- Two rods stiffen the wire deck of an incubator's shelf. They run from side to side, 38.7 mm in front of and behind its middle.
- Datum: the shelf's two side rails, 8 mm round, which run front to back with their centres 388 mm apart.
- The shelf's front and back bars, also 8 mm round, lie 26 mm higher than the rails, centre to centre.
- 21 wires of 3 mm lie across those bars at 18 mm pitch. The outermost are 180 mm from the middle. The rods must support them at the same height.
- The shelf slides between walls 400 mm apart.
- The deck carries 200 N, spread out. As an inner support of three equal spans, one rod takes 1.1 x 200 / 3 = 73 N.
- It is wiped with water or 70% ethanol and autoclaved at 121 °C.
- Yearly need: 6,000.

Each rod is a low bridge from rail to rail, bent from 8 mm stainless 304, which stands the autoclave bare. It is welded in, and the shelf is polished afterwards.

Under 73 N spread over 388 mm it sees 73 x 388 / 8 / 50 = 71 MPa and sags about 1.4 mm. A 6 mm rod would see 167 MPa and sag 4.5 mm, and the wires would dip with it. At 8 mm it also matches the front and back bars, so all four supports touch the wires at one height.

The legs stand straight over the rails and end 22 mm below the rod's axis, on top of the rails. Overall the rod is 396 mm wide, which leaves 2 mm to each wall.

The bends have a 12 mm radius at the centre line. The top is then straight to 182 mm from the middle, just enough for the outermost wires to lie flat.

The model, in CadQuery:

```python
"""Grid rod. The origin is on the rod's axis, midway between the rails and 26 mm above their centres; z points up."""

import cadquery as cq

ROOM_W = 400
ROD = 8
GRID_DROP = 26
GRID_BEND = 12
GRID_W = ROOM_W - ROD - 4

path = (
    cq.Workplane("XZ")
    .moveTo(-GRID_W / 2, ROD / 2 - GRID_DROP)
    .lineTo(-GRID_W / 2, -GRID_BEND)
    .tangentArcPoint((GRID_BEND, GRID_BEND), relative=True)
    .lineTo(GRID_W / 2 - GRID_BEND, 0)
    .tangentArcPoint((GRID_BEND, -GRID_BEND), relative=True)
    .lineTo(GRID_W / 2, ROD / 2 - GRID_DROP)
)

result = (
    cq.Workplane("XY", origin=(-GRID_W / 2, 0, ROD / 2 - GRID_DROP))
    .circle(ROD / 2)
    .sweep(path)
)
```
